Where a cable leaves our servo motor, something has to keep out water jets and hold the cable against tugs. There are two such exits per motor, so 20,000 pieces a year.

Heights are from the flat wall that the cable comes through.
- Cable: round, 7.5 mm, rubber jacket.
- Wall: hole of 8 mm.
- A rigid clamp is screwed down onto the wall. Its cavity is 15 mm across at the wall and 14.2 mm at a height of 5 mm, where it has a flat ceiling. From there a 10.2 mm opening leads out, up to 7.5 mm.
- Above the clamp the cable bends away freely, and should not kink at the edge.

The piece must slide along the cable by hand before the clamp goes on. Expect oil mist and a warm motor.

One squeezed piece of rubber can seal both the wall and the cable. NBR stands the oil mist, and a shut mould forms the whole shape.

The body is a cone 5.75 mm tall in a cavity of 5 mm. Closing the clamp shortens it by 0.75 mm, or 13 %, and presses it onto the wall and inward onto the cable. Its bore is 6.8 mm, so it already grips the 7.5 mm jacket before that.

Rubber changes shape but not volume, so it needs somewhere to go. The cone is 13 mm across at the foot and 12.4 at the shoulder, well inside the cavity, and fills about 85 % of the space around the cable. A cone that filled the cavity would stop the clamp from closing.

A neck of 9.6 mm, tapering to 9.2, runs out through the opening to a height of 13 mm. Its bore widens to 7.5 mm at the tip, so the support fades out and the cable bends gently.

CAD program (OpenSCAD, mm):

```openscad
// Grommet. Its cone is taller than the clamp's seat and its bore narrower than the cable, so it seals both and takes the cable's pull.
// The seat is wider than the cone, which leaves the rubber room to bulge.

$fn = 96;

cable_d = 7.5;
grommet_seat = 5;
grommet_foot_d = 13;
grommet_shoulder_d = 12.4;
grommet_neck_d = 9.6;
grommet_tip_d = 9.2;
grommet_l = 13;
// 13 % onto the wall, 10 % round the cable; it fills its seat to 85 %
grommet_squeeze = 0.75;
grommet_bore = 6.8;

shoulder = grommet_seat + grommet_squeeze;

module grommet() {
    rotate_extrude()
        polygon([
            [grommet_bore / 2, 0],
            [grommet_foot_d / 2, 0],
            [grommet_shoulder_d / 2, shoulder],
            [grommet_neck_d / 2, shoulder],
            [grommet_tip_d / 2, grommet_l],
            [cable_d / 2, grommet_l],
            [grommet_bore / 2, shoulder]
        ]);
}

grommet();
```
